The outer end of a drone's arm needs a closure that also shows a signal light, seen from afar by the pilot. Datum: the arm's axis at its end face; u across, v up, z outward.

- End face: 55 wide, from v = -37 to 38. Screws, 2.9 mm, at (±20, ±30).
- Lamp board: 45 x 22 x 1.6, LEDs outward, inner face at z = 11.5; screws at (±19, 0).
- Leads turn round behind the board, from the tube's mouth up to a channel above it.
- On some arms a hose and a lead leave downward, up to 20 wide together and no further out than z = 12.
- Rain that gets in must run out.
- Knocks in transport, sun, hosing.
- 8,000 a year.

Cover and lens are one piece, so there is no joint to leak. It is clear polycarbonate, which takes knocks that would crack acrylic. The grade must be UV-stabilised, or the sun turns it yellow and brittle.

The cap is a 2 mm shell, 53 wide and 21 deep, with a hollow dome 32 across that stands 8 mm further out, so the light also shows from the side. Two bosses inside hold the board at z = 11.5, and the space behind it stays free for the leads.

The four fixing screws sit in open niches in the corners. Their heads bear 2.5 mm from the end face, so short screws do, and they clamp solid material instead of bending the shell. A notch 22 wide in the lower edge lets hose and lead out and drains the cap, on every arm alike.

The shell's walls lean 2 degrees, and those of niches and bosses 1 degree, so that the clear part leaves its mould without scratches. Inside corners are rounded, since polycarbonate cracks from sharp ones. Most have a radius of 0.8 mm or more, and the two at the notch's outer end have 2 mm. Round the niches' floors it is 0.4 mm, as the screw heads leave room for no more. At the bosses' roots it is 0.6 mm, because 0.8 would run into the rounding along the side walls.

The part in CadQuery (millimetres):

```python
"""Lamp cap. Clear cap over the arm's end; z runs out along the arm, y up."""

import math
import cadquery as cq

BOTH = (1, -1)
CLEAR = {3: 3.4, 4: 4.5, 5: 5.5, 6: 6.6}  # ISO 273 clearance holes
PILOT = 2.3
COVE = 1.2
SMALL_COVE = 0.8
DRAFT = 1


def tan(degrees):
    return math.tan(math.radians(degrees))


BASE_TOP = 38
BASE_BOTTOM = -37
CAP_SCREWS, CAP_L, CAP_WALL, CAP_W, DOME_D, DOME_H = [(s * 20, z) for s in BOTH for z in (30, -30)], 21, 2, 53, 32, 8
CAP_NOTCH_W, CAP_NOTCH_L = 22, 17
LAMP_BOARD_Z = 11.5
LAMP_SCREWS = [(19, 0), (-19, 0)]
BOARD_T = 1.6


def drafted(w, h, r, height, draft):
    """Block with rounded corners on z = 0 that narrows upwards with the draft."""
    by = height * tan(draft)
    foot = cq.Sketch().rect(w, h).vertices().fillet(r).reset()
    head = cq.Sketch().rect(w - 2 * by, h - 2 * by).vertices().fillet(r - by).reset()
    return cq.Workplane().placeSketch(foot, head.moved(cq.Location((0, 0, height)))).loft(ruled=True)


def dome(r_foot, r_top, top, radius):
    """Dome on the roof's underside, its upper edge rounded by radius."""
    slope = math.atan2(top - roof, r_foot - r_top)
    run = radius * math.tan(slope / 2)
    return (
        cq.Workplane("XZ")
        .moveTo(0, roof)
        .lineTo(r_foot, roof)
        .lineTo(r_top + run * math.cos(slope), top - run * math.sin(slope))
        .tangentArcPoint((r_top - run, top), relative=False)
        .lineTo(0, top)
        .close()
        .revolve(360, (0, 0), (0, 1))
    )


def at_boss_root(edge):
    """Inside corners between the screw niches' walls and the cavity."""
    c = edge.Center()
    x, y = abs(c.x), abs(c.y)
    return c.z > 3 and x > 14 and y > 24 and (c.z > 18 or x > 23 or y > 34)


rim_h, rim_y = BASE_TOP - 0.3 - BASE_BOTTOM, (BASE_TOP - 0.3 + BASE_BOTTOM) / 2
roof = CAP_L - CAP_WALL
r = DOME_D / 2

skin = (
    drafted(CAP_W, rim_h, 6, CAP_L, 2)
    .translate((0, rim_y, 0))
    .faces(">Z")
    .edges()
    .fillet(3)
    .union(dome(r + 0.5, r - 2, CAP_L + DOME_H, 8))
    .edges(cq.selectors.NearestToPointSelector((0, 0, CAP_L)))
    .fillet(SMALL_COVE)
)

# the cavity, less the screw niches' walls and the lamp board's bosses
hollow = (
    drafted(CAP_W - 2 * CAP_WALL, rim_h - 2 * CAP_WALL, 6 - CAP_WALL, roof, 2)
    .translate((0, rim_y, 0))
    .faces(">Z")
    .edges()
    .fillet(COVE)
)
for u, v in CAP_SCREWS:
    su, sv = math.copysign(1, u), math.copysign(1, v)
    hollow = hollow.cut(drafted(15, 16, 3, roof, -DRAFT).translate((u + su * 2.5, v + sv * 3, 0)))
hollow = hollow.edges().filter(at_boss_root).fillet(SMALL_COVE)

boss_z = LAMP_BOARD_Z + BOARD_T
boss_h = roof - boss_z
for u, v in LAMP_SCREWS:
    hollow = hollow.cut(
        cq.Workplane(obj=cq.Solid.makeCone(2.8, 2.8 + boss_h * tan(DRAFT), boss_h, cq.Vector(u, v, boss_z)))
    )
# the bosses' roots, clear of the rounding along the side walls
hollow = hollow.edges(cq.selectors.BoxSelector((-20, -1, roof - 0.1), (20, 1, roof + 0.1))).fillet(0.6)

part = skin.cut(hollow).cut(dome(r - 1.5, r - 3.6, CAP_L + DOME_H - CAP_WALL, 6))

for u, v in CAP_SCREWS:  # screw niches in the corners
    su, sv = math.copysign(1, u), math.copysign(1, v)
    niche = (
        drafted(15.2, 15.2, 2.5, CAP_L, -DRAFT)
        .faces("<Z")
        .edges()
        .fillet(0.4)  # round the niches' floors, clear of the screw heads
        .translate((u + su * 4.4, v + sv * 4.4, 2.5))
    )
    part = part.cut(niche)

pilots = (
    cq.Workplane(origin=(0, 0, LAMP_BOARD_Z))
    .pushPoints(LAMP_SCREWS)
    .circle(PILOT / 2)
    .extrude(8.5)
    .faces(">Z")
    .edges()
    .fillet(0.4)
)
screw_holes = cq.Workplane().pushPoints(CAP_SCREWS).circle(CLEAR[3] / 2).extrude(3)

# way out for hose and lead, and drain
by = CAP_NOTCH_L * tan(3)
notch = (
    cq.Workplane(origin=(0, BASE_BOTTOM, 0))
    .rect(CAP_NOTCH_W, 12)
    .workplane(offset=CAP_NOTCH_L)
    .rect(CAP_NOTCH_W - 2 * by, 12 - 2 * by)
    .loft(ruled=True)
    .faces(">Z")
    .edges()
    .fillet(2)
)

result = part.cut(pilots).cut(screw_holes).cut(notch)
```
